- Carries a battery sonde on a crawler's cable plug, so that crews can find it from the street at 33 kHz.
- Sonde: 18 mm across, 60 mm long, 40 g, changed in the field. An M20 × 1.5 blanking plug with a 6 mm thread closes its chamber.
- Datum: the rear face of the plug's round shell. The shell is 22 mm across, with a 5.1 mm spot, 1 mm deep, on its left and right, 9 mm ahead of the datum.
- The spanner flats end 77 mm ahead of the datum, and must stay free.
- Behind the datum the plug goes on 21 mm across, with spanner flats from 2 to 11 mm that must be reachable from below.
- It is dragged through pipes and knocks against their walls. 300 a year.

The sonde's signal has to get out, and a closed metal tube would damp it, so the sleeve is acetal. That also slides well along a pipe wall. I mill it from a block, because 300 a year don't carry a mould.

Its section is a slot shape, 40 mm wide and 58 mm high, with no corner to catch. Sharp outer rims at both ends and at the step under the hood can still catch on a pipe joint, so these have a 1.5 mm chamfer. It stays 1 mm clear of the set screws' holes, and leaves the blanking plug's 23 mm flange its whole seat. The shell goes through a 22.25 mm bore; the sonde lies above it in an 18.5 mm bore, 24.5 mm off the shell's axis. That leaves 4.1 mm between the bores and 4.2 mm over the sonde.

The sonde's chamber is 67 mm deep, 60 for the sonde, 6 for the plug and 1 of play. Without that play, a sonde only 0.1 mm too long keeps the plug from seating. The upper half runs on as a hood, 17 mm past the shell's end. The lower half stops 4 mm short of that end, so a spanner reaches the flats from below.

Two M5 set screws from the sides enter the shell's spots and stop the sleeve from sliding or turning.

CAD program (build123d, mm):

```python
"""Plug sleeve. Y up, Z to the rear along the shell's axis; the datum, the shell's rear face, lies at Z = 129."""

from build123d import *

SLEEVE_R, SLEEVE_RISE, SLEEVE_FROM, SLEEVE_TO, HOOD_TO, HOOD_UNDER, SLEEVE_SCREW = 20, 18, 53, 125, 146, 11.5, 120
SONDE_Y = 24.5
SONDE_L = 60
SLEEVE_RIM, HOOD_FROM = 1.5, 115  # chamfer of the outer rims; the hood is rooted inside the body
X = Vector(1, 0, 0)
Z = Vector(0, 0, 1)
ON_BASE = (Align.CENTER, Align.CENTER, Align.MIN)


def level(z):
    return Plane.XY.offset(z)


def outline(corners, plane=Plane.XY):
    """A polygon; a third number rounds that corner."""
    with BuildSketch(plane) as sketch:
        with BuildLine():
            Polyline(*[c[:2] for c in corners], close=True)
        make_face()
        for corner in corners:
            if len(corner) == 3:
                fillet(sketch.vertices().sort_by_distance(corner[:2])[0], corner[2])
    return sketch.sketch


def prism(corners, plane, amount, mode=Mode.ADD, both=False):
    extrude(outline(corners, plane), amount, dir=plane.z_dir, both=both, mode=mode)


def rect(x0, y0, x1, y1, r=0):
    return [(x, y, r) if r else (x, y) for x, y in ((x0, y0), (x1, y0), (x1, y1), (x0, y1))]


def holes(mouths, way, *steps):
    """Stepped holes; a step is (diameter, depth from the mouth)."""
    for d, depth in steps:
        with Locations(*[Plane(p, z_dir=way) for p in mouths]):
            Cylinder(d / 2, depth, align=ON_BASE, mode=Mode.SUBTRACT)


def lead_in(mouths, way, d, size=0.3):
    with Locations(*[Plane(p, z_dir=way) for p in mouths]):
        Cone(d / 2 + size, d / 2 - 0.1, size + 0.1, align=ON_BASE, mode=Mode.SUBTRACT)


def bar(start, end):
    """The slot shape from `start` to `end`, with its rear rim chamfered."""
    with BuildPart() as piece:
        with BuildSketch(level(start)):
            with Locations((0, SLEEVE_RISE / 2)):
                SlotCenterToCenter(SLEEVE_RISE, 2 * SLEEVE_R, rotation=90)
        extrude(amount=end - start)
        chamfer(piece.edges().group_by(Axis.Z)[-1], SLEEVE_RIM)
    return piece.part


with BuildPart() as piece:
    # Hood, with the rear edge of its underside chamfered too
    add(bar(HOOD_FROM, HOOD_TO))
    prism(rect(-25, -25, 25, HOOD_UNDER), level(HOOD_FROM), HOOD_TO - HOOD_FROM, Mode.SUBTRACT)
    prism([(HOOD_UNDER, HOOD_TO - SLEEVE_RIM), (HOOD_UNDER, HOOD_TO), (HOOD_UNDER + SLEEVE_RIM, HOOD_TO)], Plane.YZ, 25, Mode.SUBTRACT, both=True)
    # Body, up to the step under the hood
    add(bar(SLEEVE_FROM, SLEEVE_TO))
    chamfer(piece.edges().group_by(Axis.Z)[0], SLEEVE_RIM)
    holes([(0, 0, SLEEVE_FROM)], Z, (22.25, SLEEVE_TO - SLEEVE_FROM))
    lead_in([(0, 0, SLEEVE_FROM)], Z, 22.25, 0.8)
    holes([(0, SONDE_Y, HOOD_TO)], -Z, (20, 8), (18.5, SONDE_L + 7))  # M20 x 1.5; the plug takes 6 mm, and 1 is play
    for s in (1, -1):
        holes([(s * SLEEVE_R, 0, SLEEVE_SCREW)], -s * X, (5, 10))

result = piece.part
```
